This bracket joins the ball nut to the lift's carriage and also runs against the lift's top stops. Measure from the screw's vertical axis and the top of the nut's flange.

- Nut: 34 mm body rising through the bracket; flange below, with four holes for M5 on a 45 mm circle, 30° either side of the line parallel to the carriage.
- Carriage: flat face 26 mm in front, with 5.5 mm holes 24 mm either side, 5 and 17 mm up.
- Stops: four of urethane, 12 mm across, 22 mm either side and 13 mm behind, 23 mm either side and 8 mm in front. With the lift fully up they hang 23 mm above the flange, and should be met 1 mm later.

Room: a channel 60 mm wide whose floor is 21 mm behind.

The screw pushes with 1.4 kN at peak. A crash puts about 5 kN on the stops (900 N/mm × 5.5 mm, to be tested). Dry, greased, 200 a year.

Two jobs set the shape: passing the screw's push to the carriage, and taking the stops. It is a block milled from 6061-T6, with the nut's seat and the carriage's face cut in one set-up so that they stand square.

Height is 22 mm, which meets the stops 1 mm past the stroke. The stops reach 29 mm sideways and 19 mm back. A width of 57 mm and a back 19.5 mm behind the axis put all but their outermost 0.5 mm on the metal, and leave 1.5 mm to the channel on each side and behind.

The bore is 34.2 mm. The flange bears from below, so the lifted weight presses it on and doesn't hang on its screws.

Four M5 threads, 9 mm deep, face the carriage. In a crash each upper screw pulls with (5 kN × 28.5 mm − 1.4 kN × 26 mm) × 17 / (2 × (17² + 5²)) = 2.9 kN, or about 200 MPa.

The model, in CadQuery:

```python
"""Nut bracket."""

import math
import cadquery as cq

PITCH = {2: 0.4, 2.5: 0.45, 3: 0.5, 4: 0.7, 5: 0.8, 6: 1, 10: 1}
LEAD_IN = 0.5
SPINE_FACE = -70
BLOCK_H = 24
SCREW_Y = -72
NUT_D = 34
NUT_PCD = 45
BEARING_BLOCK_W = 58
BRACKET_H = 22
BRACKET_SCREW_X = 24
BRACKET_SCREW_PITCH = 12
CARRIAGE_FACE = SPINE_FACE + BLOCK_H
DOWN = (0, 0, -1)
BACK = (0, 1, 0)


def polar(radius, angle, centre=(0, 0)):
    return centre[0] + radius * math.cos(math.radians(angle)), centre[1] + radius * math.sin(math.radians(angle))


def corners(width, depth, centre=(0, 0)):
    return [(centre[0] + i * width / 2, centre[1] + j * depth / 2) for i in (-1, 1) for j in (-1, 1)]


NUT_HOLES = [polar(NUT_PCD / 2, a) for a in (30, 150, 210, 330)]
BRACKET_HOLES = corners(2 * BRACKET_SCREW_X, BRACKET_SCREW_PITCH, (0, BRACKET_H / 2))


def tap(plane, points, thread, depth, run_out=3):
    """A blind thread, with its core hole so many pitches deeper."""
    core = thread - PITCH[thread]
    core_depth = depth + run_out * PITCH[thread]
    hole = (
        cq.Workplane("XZ")
        .polyline([
            (0, 0),
            (thread / 2, 0),
            (thread / 2, -depth),
            (core / 2, -depth),
            (core / 2, -core_depth),
            (0, -core_depth - 0.3 * core),
        ])
        .close()
        .revolve(360, (0, 0, 0), (0, 1, 0))
        .val()
    )
    return cq.Workplane(plane).pushPoints(points).eachpoint(lambda loc: hole.moved(loc), True)


face = CARRIAGE_FACE - SCREW_Y
bracket = (
    cq.Workplane("XY")
    .moveTo(0, (face - 19.5) / 2)
    .rect(BEARING_BLOCK_W - 1, face + 19.5)
    .moveTo(0, 0)
    .circle((NUT_D + 0.2) / 2)
    .extrude(BRACKET_H)
    .faces("<Z")
    .edges("%CIRCLE")
    .chamfer(LEAD_IN)
)
bracket = bracket.cut(tap(cq.Plane((0, 0, 0), (1, 0, 0), DOWN), NUT_HOLES, 5, 10.5))
bracket = bracket.cut(tap(cq.Plane((0, face, 0), (-1, 0, 0), BACK), BRACKET_HOLES, 5, 9))

result = bracket
```
